A racing quadcopter carries each motor on an arm clamped between two flat plates. Datum: motor axis, x outward, in mm.

- Motor: flat face, four M3 screws on a 16 mm circle at 45 degrees to x. A 6 mm washer and screw head stand 1.5 mm out of its centre.
- Root: M3 screws at (-89.45, 0), (-93.48, 11.17) and (-100.76, 0). The last also holds the electronics and must stay in when the arm is changed.
- The plates' edge crosses the arm at x = -82. The frame's centre is at x = -122.3, and each arm keeps to its own quarter.
- The video transmitter stands behind the rear arms' roots, level with them and 3.35 mm away.
- One piece must serve all four corners. At two of them the second root screw lies at y = -11.17 instead.
- Loads: 16 N of thrust; 79 N upward in a hard landing. No resonance below 100 Hz with 42 g of motor and propeller.
- Arms are crash spares, so they must be cheap.
- 20,000 a year.

A flat arm can be turned over, so one routed outline fits left and right. Low cost points to phenolic laminate, but at 5 mm that would miss both the landing and the resonance. The arm is therefore cut from 5 mm carbon-epoxy plate, with half the plate's fibres along x. They still lie along x when the arm is turned over.

The arm narrows from 14.2 mm at the plates' edge to 11.8 mm near the motor, as the bending moment falls. Thrust gives 16 x 82 / 59 = 22 MPa at the edge. The landing gives 79 x 82 / 59 = 110 MPa, slightly more than phenolic bears; carbon-epoxy bears over 400 MPa. In phenolic the resonance would be only about 56 Hz. With half its fibres along the arm, carbon-epoxy has about 50 GPa against phenolic's 7, which gives 56 x sqrt(50 / 7) = 150 Hz. Both targets are met. The plate costs more than phenolic, but a phenolic spare could break in the next hard landing. One flat outline, routed without further work, keeps the rest of the cost low.

Round the electronics' screw the root has a 3.3 mm slot, open toward the frame's centre. With the other two screws out and this one slackened, the arm can be drawn off outward where nothing stands beside its root. At the rear the transmitter stops it after 4.7 mm, with the screw still in the slot; there the arm is swung forward round the screw, then drawn off. A 7.5 mm hole clears the motor's centre screw and leaves 2.65 mm to each motor screw's hole.

CAD program (build123d, mm):

```python
"""Arm, routed from 5 mm carbon-epoxy plate with half its fibres along x."""

import functools
import math
from build123d import *

MOTOR_XY = 86.5
ARM_REACH = MOTOR_XY * math.sqrt(2)
ARM_T = 5
M3_CLEAR = 3.2
QUARTERS = [(1, -1), (-1, -1), (-1, 1), (1, 1)]  # front left, front right, rear right, rear left
STACK = 30.5 / 2
ARM_SCREW = 23.25
POST_X = 12.5
POST_Y = 28.3
LOBE_R, WAIST_R = 7.3, 18
WAIST_X = LOBE_R * math.sqrt(2)
CLAMP_EAR_X, CLAMP_EAR_Y = 8, 32.7
ARM_NECK_W, ARM_NECK_X = 11.8, -15
ARM_HEAD = [(-2.5, -13.6, 13), (11.8, -8, 9), (11.2, 4.2, 7), (19, 9.6, 0.8), (9.5, 13.2, 22), (-3.5, 12.4, 20)]
ARM_ROOT, ARM_HEEL_X = [(22.4, CLAMP_EAR_Y, 4), (CLAMP_EAR_X, CLAMP_EAR_Y, 4), (CLAMP_EAR_X, 14.5, 3)], 13.5  # in the frame's x and y
ARM_SLOT_W = 3.3
MOTOR_SCREW_R, MOTOR_RELIEF = 16 / 2, 7.5  # standard 16 mm motor face


def tan(degrees):
    return math.tan(math.radians(degrees))


def four(x, y, centre_y=0):
    return [(i * x, centre_y + j * y) for i, j in QUARTERS]


def outline(corners, plane=Plane.XY):
    """A sketch of straight edges and corner radii."""
    with BuildSketch(plane) as sketch:
        with BuildLine():
            FilletPolyline([c[:2] for c in corners], radius=[c[2] if len(c) > 2 else 0 for c in corners], close=True)
        make_face()
    return sketch.sketch


def on_arm(x, y):
    """A point of the frame's rear left quarter, as it lies on the arm."""
    return (x + y) / math.sqrt(2) - ARM_REACH, (y - x) / math.sqrt(2)


MOTOR_SCREWS = four(MOTOR_SCREW_R / math.sqrt(2), MOTOR_SCREW_R / math.sqrt(2))
ARM_HOLES = {M3_CLEAR: [on_arm(ARM_SCREW, ARM_SCREW), on_arm(POST_X, POST_Y), *MOTOR_SCREWS]}


@functools.cache
def make_arm():
    """One piece for all four places: two are turned over. Neighbours butt at the waist."""
    waist = [(*on_arm(WAIST_X + WAIST_R * (math.sqrt(2) - 1), 0.1), 0.4), (*on_arm(WAIST_X + WAIST_R * (math.sqrt(2) - 1), WAIST_R * tan(22.5)), WAIST_R - 2)]
    root = [(*on_arm(x, y), r) for x, y, r in ARM_ROOT]
    side, end = ARM_SLOT_W / 2, on_arm(STACK, STACK)[0] + ARM_SLOT_W / 2
    root += [(root[-1][0], side, 1), (end, side, M3_CLEAR / 2), (end, -side, M3_CLEAR / 2),
             (*on_arm(ARM_HEEL_X, ARM_HEEL_X - side * math.sqrt(2)), 2), (*on_arm(ARM_HEEL_X, 0.1), 1)]
    with BuildPart() as arm:
        extrude(outline([*root, *waist, (ARM_NECK_X, -ARM_NECK_W / 2, 8), *ARM_HEAD, (ARM_NECK_X, ARM_NECK_W / 2, 8)]), ARM_T, dir=(0, 0, 1))
        Hole(MOTOR_RELIEF / 2)
        for d, places in ARM_HOLES.items():
            with Locations(*places):
                Hole(d / 2)
    return arm.part


result = make_arm()
```
